In the pressure relief of a forklift's mast valve, this closing piece must stay shut until a small pilot valve opens at 180 bar and drains the room behind it, and then let the pump's whole 60 L/min past to tank at about 200 bar. It closes on the sharp edge of a 9.5 mm hole in a hardened sleeve; measured from that edge, a 10 mm guide bore begins at 2.5 mm, broken by four windows to tank up to 5.5 mm, and the pilot's end face, which limits the lift to 3 mm, lies at 16 mm. A spring 6.5 mm across, 18 mm long when free and with a rate of 3.2 N/mm, stands on that face and is to be 13 mm long when the valve is shut; the oil is ISO VG 32 at 0 to 80 °C, and 3,000 pieces are needed a year.

The pump's pressure has to reach the back of the poppet, but slowly, so that opening the pilot upsets the balance. A 0.6 mm hole through the nose does that. With the pilot shut, both sides see the same pressure, and the guide's larger area presses the poppet down: π/4 × (9.97² − 9.5²) × 18 MPa = 129 N, plus 16 N from the spring.

The body is 9.97 mm across, 0.03 mm less than its bore, and when shut 7.5 mm of it lies in the bore above the windows. A 45 degree flank meets the seat's edge in a line. At 200 bar oil leaves at about 217 m/s, so 60 L/min needs 10⁶ / (0.6 × 217,000) = 7.7 mm², or a lift of some 0.4 mm.

A 7 mm pocket, 10 mm deep, takes the spring and keeps the piece short. I turn it from 42CrMo4, harden it to 50 HRC against wear at the edge, and grind guide and flank.

The model, in CadQuery:

```python
"""Relief poppet."""

import cadquery as cq

RELIEF_SEAT = -47
RELIEF_LIFT = 3
MAIN_SEAT = 9.5
PILOT_Z = -31
MAIN_OUT = [(4, 4 - MAIN_SEAT / 2), (4.985, 4.985 - MAIN_SEAT / 2), (4.985, PILOT_Z - RELIEF_SEAT - RELIEF_LIFT)]

result = (
    cq.Workplane("XZ")
    .polyline([(0, MAIN_OUT[0][1]), *MAIN_OUT, (0, MAIN_OUT[-1][1])])
    .close()
    .revolve(360, (0, 0), (0, 1))
    .faces(">Z")
    .workplane(origin=(0, 0, 0))
    .cboreHole(0.6, 7, 10)
)
```
